Design the side plate for the neck of a lamp's arm. Two stand 13.7 mm apart, with two arm tubes and the head's tilting bearing between them. The datum is the centre of a 46 mm round cover, x forward, y up.

The tubes turn on 4 mm shanks at (8.5, -11.2) and (3.8, 15.4), loaded with up to 370 N each. A stop pin with 3 mm ends sits at (6.2, 2.1). The cover's press-in nut needs 4.2 mm at the datum. The head tilts about an M4 stud at (42.5, -3.5), which is pressed into one plate and clamps both on 12 mm washers with up to 3 kN.

The bearing has a 4 mm peg on each side, 8.3 mm from the stud, which enters the plate by 1.3 mm. It lies at 190° from forward with the head level, and the plate must stop the head after 60° downward and 40° upward. Each peg may press with 380 N. We need 40,000 a year.

The tilt stop can be part of the plate. An arc slot 4.2 mm wide, centred on the stud, takes the peg, and its ends stop the head. Its end centres lie at 131° and 229°, and with the play the peg travels about 99°. The sheet is 1.52 mm thick, but the peg enters only 1.3 mm of it and bears at 380 / (4 × 1.3) = 73 MPa, which S355 carries. Between slot and stud hole 4.2 mm of steel remains.

The outline follows what it holds: an end of about 23 mm radius under the cover, tapering to one of 9.4 mm round the stud, where the 12 mm washer needs full support. That makes it about 75 × 47 mm.

Pivot holes are 4.1 mm for a close fit on the shanks. The stud's hole is 4.0 mm. I punch the same one in both plates, so one progressive die makes a single part for either side. Tumbling and blackening finish it.

The model, in FreeCAD:

```python
"""Neck plate. The arc slot stops the tilt."""

import FreeCAD as App
import Part
from FreeCAD import Vector
from math import cos, radians, sin


def polar(length, angle):
    return Vector(length * cos(radians(angle)), length * sin(radians(angle)), 0)


PLATE_T = 1.52
CLINCH_HOLE = 4.2
STUD_HOLE = 4
PIVOT_HOLE = 4.1
PIN_HOLE = 3.1
UPPER_PAIR_L = 27
UPPER_PAIR_ANGLE = 100
UPPER_PAIR = polar(UPPER_PAIR_L, UPPER_PAIR_ANGLE)
N_UNDER = Vector(8.5, -11.2, 0)
N_TILT = Vector(42.5, -3.5, 0)
N_TOP = N_UNDER + UPPER_PAIR
N_STOP = N_UNDER + UPPER_PAIR * 0.5
NECK_HOLES = [(p, PIVOT_HOLE) for p in (N_UNDER, N_TOP)] + [(N_TILT, STUD_HOLE), (N_STOP, PIN_HOLE), (Vector(), CLINCH_HOLE)]
NECK_OUTLINE = [(-25.5, -30.5, 22.9), (51.5, -11, 9.4), (52.5, 2.5, 9.4), (-20.5, 34.5, 22.9)]
TILT_RANGE = (-60, 40)
PEG_D = 4
PEG_R = 8.3
PEG_ANGLE = 190
PEG_SLOT, PEG_SLOT_W = (PEG_ANGLE + TILT_RANGE[0] + 1, PEG_ANGLE + TILT_RANGE[1] - 1), PEG_D + 0.2


def make_plate(outline, holes, thickness=PLATE_T):
    """A flat stamping; outline is a list of corners (x, y, radius)."""
    points = [Vector(x, y, 0) for x, y, r in outline]
    plate = Part.Face(Part.makePolygon(points + points[:1])).extrude(Vector(0, 0, thickness))
    for x, y, r in outline:
        corner = Vector(x, y, thickness / 2)
        edge = min(plate.Edges, key=lambda e: e.CenterOfMass.distanceToPoint(corner))
        plate = plate.makeFillet(r, [edge])
    for point, d in holes:
        plate = plate.cut(Part.makeCylinder(d / 2, thickness, point))
    return plate


def arc_slot(center, radius, start, end, width, thickness=PLATE_T):
    """A round-ended slot along an arc, from angle start to angle end."""
    inner, outer = radius - width / 2, radius + width / 2
    middle = (start + end) / 2
    first, second = center + polar(inner, start), center + polar(inner, end)
    third, fourth = center + polar(outer, end), center + polar(outer, start)
    arcs = [
        Part.Arc(first, center + polar(inner, middle), second),
        Part.Arc(second, center + polar(radius, end) + polar(width / 2, end + 90), third),
        Part.Arc(third, center + polar(outer, middle), fourth),
        Part.Arc(fourth, center + polar(radius, start) + polar(width / 2, start - 90), first),
    ]
    return Part.Face(Part.Wire([a.toShape() for a in arcs])).extrude(Vector(0, 0, thickness))


plate = make_plate(NECK_OUTLINE, NECK_HOLES)
result = plate.cut(arc_slot(N_TILT, PEG_R, PEG_SLOT[0], PEG_SLOT[1], PEG_SLOT_W))
Part.show(result)
```
